- Job: closes the underside of a robot's round base, so that a loop of nine greased cables slides on it and not on the floor.
- Datum: the base's vertical axis, and the floor at height 0.
- Opening in the base: 292 mm across.
- Four round seats, 40 mm across and open to the floor, are centred 152 mm from the axis at 45°, 135°, 225° and 315°. Their roofs are 10 mm up, and they break into the opening. The metal above them can be threaded.
- Load: about 10 N of cable, which sweeps to and fro as the robot turns.
- Water that gets into the base must run out all round, with a wider way at 0°, behind a cable clamp.
- Nothing may touch the floor.
- 400 a year.

The load is only about 10 N, so 2 mm steel sheet is enough. It is cut by laser in one flat outline and zinc plated, because water passes it.

The disc is 288 mm across, which leaves a 2 mm drain gap round the 292 mm opening. At 0° I cut a flat 142 mm from the axis, and the gap there grows to 4 mm.

Four round ears of 39.6 mm fit the 40 mm seats with 0.4 mm of play, so they also centre the plate. Against the seats' roofs the plate lies from 8 to 10 mm above the floor. One M4 screw holds each ear, 164 mm from the axis and so outside the opening, where there is metal to thread. The screw heads are 4 mm high and stay 4 mm clear of the floor. The edges are broken, since cables slide over the plate.

The part in CadQuery (millimetres):

```python
"""Bottom plate. Its underside is on z = 0, which lies 8 mm above the floor in the base; x points to 0°."""

import cadquery as cq

CLEARANCE = {4: 4.5}

BOTTOM_PLATE, BOTTOM_FLAT, BOTTOM_THICKNESS = 288, 142, 2  # the harness's loop slides on it; water drains round its rim and at the flat behind the cable clamp
BOTTOM_EAR, BOTTOM_EAR_PLAY = 40, 0.4

plate = cq.Workplane("XY").circle(BOTTOM_PLATE / 2).extrude(BOTTOM_THICKNESS)
plate = plate.cut(
    cq.Workplane("XY", origin=(BOTTOM_FLAT, 0, 0))
    .box(BOTTOM_PLATE, BOTTOM_PLATE, BOTTOM_THICKNESS, centered=(False, True, False))
)

ears = (
    cq.Workplane("XY")
    .polarArray(304 / 2, 45, 360, 4)
    .circle((BOTTOM_EAR - BOTTOM_EAR_PLAY) / 2)
    .extrude(BOTTOM_THICKNESS)
)
plate = plate.union(ears)

result = (
    plate.faces(">Z")
    .workplane(origin=(0, 0, BOTTOM_THICKNESS))
    .polarArray(328 / 2, 45, 360, 4)
    .hole(CLEARANCE[4])
)
```
